Two hand-operated switches work under oil in a transformer tank. Each shaft passes through the tank's 6 mm steel front plate and needs a bearing there that is also oil-tight at 35 kPa. Two per station, 600 a year.

Datum is the plate's outer face.
- The plate has a 36.5 mm hole.
- The shaft is 15.95 mm thick and goes in from the oil side. It carries two O-rings, 12 × 2.5 mm, in grooves 12 mm in diameter, at the datum and 8 mm behind it.
- A shoulder on the shaft lies 14.2 mm behind the datum; the lever's underside runs 20.3 mm in front.
- A 6 mm stop plate with a 40.3 mm hole must sit with its front face at 20 mm.

A hook stick pulls the lever with 250 N; in one switch a spring pushes the shaft's inner end with 300 N. The shaft turns by 180° at most, a few times a year.

One turned piece serves as bearing, seal housing and seat for the stop plate, so all three share an axis. It is S235, because it is welded into the tank's front and carries the stop plate by a weld too.

- **Bore 16 mm, reamed after welding.** The shaft has only 0.05 mm of play, and the two welds can draw the bore in by as much. The O-rings are squeezed from 2.5 to (16 − 12) / 2 = 2 mm, or 20 %. The shaft turns only a few times a year, so plain steel will do as a bearing.
- **Lead-in at the oil side.** The bore opens to 18 mm over 3 mm. A free O-ring is 17 mm across, so it slides in without being cut.
- **34 mm long.** Shoulder and lever are 34.5 mm apart, which leaves 0.5 mm of end play.
- **Steps outside.** A 36 mm spigot centres the boss in the plate, and a 50 mm collar covers the hole and gives the weld its place. At 14 mm a shoulder takes the stop plate, which then lies flush round a 40 mm spigot. The weld on that seam is ground flush too, because the lever runs only 0.3 mm above it.

The part in build123d (millimetres):

```python
"""Switch boss."""

from build123d import *

SHAFT_D = 16
SWITCH_BOSS_H = 20
INDEX_T = 6
SWITCH_BOSS_IN = 14


def outline(points):
    """A sketch through corners (u, v) or (u, v, radius)."""
    with BuildSketch() as sketch:
        Polygon(*[p[:2] for p in points], align=None)
        for u, v, radius in (p for p in points if len(p) == 3):
            fillet(sketch.vertices().sort_by_distance((u, v, 0))[0], radius)
    return sketch.sketch


def turned(profile, mode=Mode.ADD):
    """Revolves corners (r, z) or (r, z, radius) about Z."""
    revolve(Plane.XZ * outline(profile), Axis.Z, mode=mode)


seat = SWITCH_BOSS_H - INDEX_T
with BuildPart() as part:
    turned([(SHAFT_D / 2, 3 - SWITCH_BOSS_IN), (SHAFT_D / 2 + 1, -SWITCH_BOSS_IN), (18, -SWITCH_BOSS_IN), (18, 0), (25, 0), (25, seat), (20, seat), (20, SWITCH_BOSS_H), (SHAFT_D / 2, SWITCH_BOSS_H)])

result = part.part
```
